Needed: the second of three compound gears in a small servo, 100,000 a year. It spins freely on a 1.6 mm steel shaft that itself turns slowly, and floats endwise with the output. Heights are from the step on which the gear rests.

- Driven by a 9-tooth pinion, module 0.2, 20 degrees, profile shift +0.45, 5.3 mm away, with full teeth up to 0.95 mm.
- Drives a 40-tooth wheel, module 0.2, shift -0.45, teeth thinned by 0.025 mm, on that same neighbouring axis, between 1.15 and 2.35 mm.
- The output's thrust face lies at 2.70 mm. A push on the output passes through this gear into the step.
- Housing walls stand about 5.0 mm from the axis.
- Torque up to 27 mN m at stall, speed up to about 1,000 rpm, both ways, greased.
- The centres may be 0.05 mm closer or 0.075 mm wider than stated.
- The hobs at hand begin at module 0.3.

The centres fix the teeth: 2 x 5.3 / 0.2 = 53 a pair, so the wheel has 44 and its pinion 13. I form both as one metal injection moulding in 42CrMo4, reamed and then hardened. No joint has to carry the torque, and no hob is needed.

The pinion's teeth take 27 / 1.3 = 21 N over 1.2 mm, far more than the wheel's, so the wheel can be just 0.7 mm wide. That leaves 0.45 mm below the next wheel with the gear at rest on the step, and 0.4 mm in the middle of its float. The wheel's teeth are thinned by 0.045 mm, so that it still turns when the centres come close. The pinion's are not: the next wheel's thinning bears 0.034 mm, and the 0.01 mm of slack that each of the two gears has round its shaft bears the rest, with next to nothing to spare.

Overall it is 2.6 mm long, which leaves 0.1 mm of float between step and thrust face. The bore is 1.62 mm with a lead-in underneath, and 0.33 mm of steel remains below the pinion's roots. The pinion's tips are tapered over the last 0.15 mm, so the next wheel slides on easily; full teeth still reach 2.35 mm.

CAD program (CadQuery, mm):

```python
"""Second wheel."""

from math import acos, cos, pi, radians, sin, tan
import cadquery as cq

SECOND_WHEEL = (0.2, 44, -0.45, 0.045)
SECOND_PINION = (0.2, 13, 0.45, 0)
PRESSURE_ANGLE, TIP_CUT = 20, 0.07  # the pinions' tips are so many modules shorter, for a land of 0.28 modules or more
PLAY, GEAR_GAP = 0.05, 0.4  # each stack floats by 3 x PLAY; with their tilt and the cover's tolerance, two wheels come 0.36 closer at most
FIRST_B = 0.6
SECOND_B = 0.7
THIRD_B = 1.2
RUNNING_FIT = 0.02
LEAD_IN = 0.3
LEAD_R = 0.15
DECK_Z = 15.4
DECK_T = 1.2
DECK_TOP = DECK_Z + DECK_T
PIN_BOSS_Z = DECK_TOP + 0.15
FIRST_Z = PIN_BOSS_Z + PLAY
SECOND_Z = FIRST_Z + FIRST_B + GEAR_GAP
THIRD_Z = SECOND_Z + SECOND_B + GEAR_GAP
OUTPUT_Z = THIRD_Z + THIRD_B + GEAR_GAP
INSERT_Z = OUTPUT_Z - PLAY
SECOND_L = INSERT_Z - PLAY - SECOND_Z
POT_SHAFT_D = 1.6


def tip_d(gear):
    module, teeth, shift, _ = gear
    return module * (teeth + 2 + 2 * shift - 2 * TIP_CUT * (teeth < 17))


def toothed(gear, angle=PRESSURE_ANGLE):
    """The outline of an involute gear, with a tooth on +x."""
    module, teeth, shift, thinning = gear
    tip, alpha = tip_d(gear) / 2, radians(angle)
    root, base = module * (teeth / 2 + shift - 1.25), module * teeth / 2 * cos(alpha)
    thickness = module * (pi / 2 + 2 * shift * tan(alpha)) - thinning
    foot = max(root, base)
    middle = (foot + tip) / 2

    def flank(r, tooth, side):
        roll = acos(min(base / r, 1))
        turn = 2 * pi * tooth / teeth + side * (thickness / (module * teeth) + tan(alpha) - alpha - tan(roll) + roll)
        return r * cos(turn), r * sin(turn)

    outline = cq.Workplane("XY").moveTo(*flank(root, 0, -1))
    for k in range(teeth):
        if root < base:
            outline = outline.lineTo(*flank(foot, k, -1))
        outline = (
            outline.threePointArc(flank(middle, k, -1), flank(tip, k, -1))
            .threePointArc(flank(tip, k, 0), flank(tip, k, 1))
            .threePointArc(flank(middle, k, 1), flank(foot, k, 1))
        )
        if root < base:
            outline = outline.lineTo(*flank(root, k, 1))
        outline = outline.threePointArc(flank(root, k + 0.5, 0), flank(root, k + 1, -1))
    return outline.close()


def turned(outline):
    """A body of revolution about z from (radius, z) points."""
    return cq.Workplane("XZ").polyline(outline).close().revolve(360, (0, 0), (0, 1))


wheel = SECOND_WHEEL
width = SECOND_B
pinion = SECOND_PINION
length = SECOND_L
bore = POT_SHAFT_D + RUNNING_FIT

large, small, r = toothed(wheel), toothed(pinion), tip_d(pinion) / 2
blank = turned([(0, 0), (r + LEAD_R, 0), (r + LEAD_R, length - 2 * LEAD_R), (r - LEAD_R, length), (0, length)])
hollow = turned([(0, 0), (bore / 2 + LEAD_IN, 0), (bore / 2, LEAD_IN), (bore / 2, length), (0, length)])

result = small.extrude(length).intersect(blank).union(large.extrude(width)).cut(hollow)
```
